Please design the toothed pulley for the belt axes of a gantry robot; each robot has six, so 1,800 a year. It must feed an AT5 belt, 16 mm wide, by 70 mm a turn.

Positions count along the shaft from the belt's middle. The shaft is 10.006 mm in diameter. It has a collar whose face is at +24 mm, and flats 7 mm long at ±17 mm, 4 mm from the axis. On the other side a ball bearing begins at -26 mm. Its inner ring is 12.9 mm across and its outer ring starts at 13.4 mm; the pulley must hold the inner ring without touching the outer. Ribs in the housing, with inner faces at ±9.5 mm, keep the belt in line. They are bored 19.9 mm round the shaft.

Peak torque is 2.0 N m, and the belt pulls sideways with up to 579 N.

70 mm a turn at 5 mm pitch means 14 teeth. The housing's ribs guide the belt, so the pulley needs no flanges and can start as a length of toothed 6061 bar, with grooves 0.08 mm larger than the belt's teeth on each face.

The toothed part is 18 mm wide, 1 mm more than the belt on each side and 0.5 mm clear of the ribs. Beyond it both hubs are turned to 18.4 mm. That is just below the groove floors, so no tooth remains, and it passes the ribs with 0.75 mm all round.

The hubs fill the length from the collar at +24 mm to the bearing at -26 mm. The last 2 mm is a nose of 12.8 mm, which presses on the inner ring only.

The bore is 10.03 mm, a close sliding fit, chucked from the teeth so that it runs true to them. An M4 thread in each hub, at ±17 mm, takes a set screw onto a flat.

The model, in CadQuery:

```python
"""Pulley."""

from math import pi, radians, tan
import cadquery as cq

PITCH = 5
TEETH = 14
TOOTH_H = 1.2
TOOTH_TIP = 2.5
FLANK = 25
CORD_DEPTH = 0.6
PITCH_R = PITCH * TEETH / (2 * pi)
PULLEY_R = PITCH_R - CORD_DEPTH
PULLEY_W, PULLEY_HUB_D, PULLEY_NOSE_D, PULLEY_NOSE, PULLEY_BORE = 18, 18.4, 12.8, 2, 10.03
GROOVE_PLAY = 0.08
SET_SCREW_X = 17
BEARING_W = 5
BEARING_X = 28.5
COLLAR_L = 2
BEARING_IN = BEARING_X - BEARING_W / 2
COLLAR_AT = BEARING_IN - COLLAR_L
SIDES = (-1, 1)


def tooth(play=0.0):
    """A belt tooth that hangs from its land at y = 0, grown by the play."""
    tip, slope = TOOTH_TIP / 2 + play, tan(radians(FLANK))
    root = tip + (TOOTH_H + 0.5) * slope
    return [(-root, 0.5), (-tip, -TOOTH_H - play), (tip, -TOOTH_H - play), (root, 0.5)]


def toothed_rim():
    rim = cq.Workplane("XY").circle(PULLEY_R).extrude(PULLEY_W / 2, both=True)
    groove = (
        cq.Workplane("XY")
        .polyline([(x, PULLEY_R + y) for x, y in tooth(GROOVE_PLAY)])
        .close()
        .extrude(PULLEY_W / 2, both=True)
    )
    for k in range(TEETH):
        rim = rim.cut(groove.rotate((0, 0, 0), (0, 0, 1), 360 * k / TEETH))
    return rim


hub = (
    cq.Workplane("XY", origin=(0, 0, COLLAR_AT))
    .circle(PULLEY_HUB_D / 2)
    .extrude(-(COLLAR_AT + BEARING_IN - PULLEY_NOSE))
)
nose = (                                    # its nose bears on an inner ring only
    cq.Workplane("XY", origin=(0, 0, COLLAR_AT))
    .circle(PULLEY_NOSE_D / 2)
    .extrude(-(COLLAR_AT + BEARING_IN))
)
set_screws = (
    cq.Workplane("YZ")
    .pushPoints([(0, s * SET_SCREW_X) for s in SIDES])
    .circle(4 / 2)
    .extrude(-PULLEY_HUB_D)
)

result = (
    toothed_rim()
    .union(hub)
    .union(nose)
    .faces(">Z")
    .workplane(origin=(0, 0, COLLAR_AT))
    .hole(PULLEY_BORE)
    .edges(cq.selectors.RadiusNthSelector(0))
    .chamfer(0.3)
    .cut(set_screws)
)
```
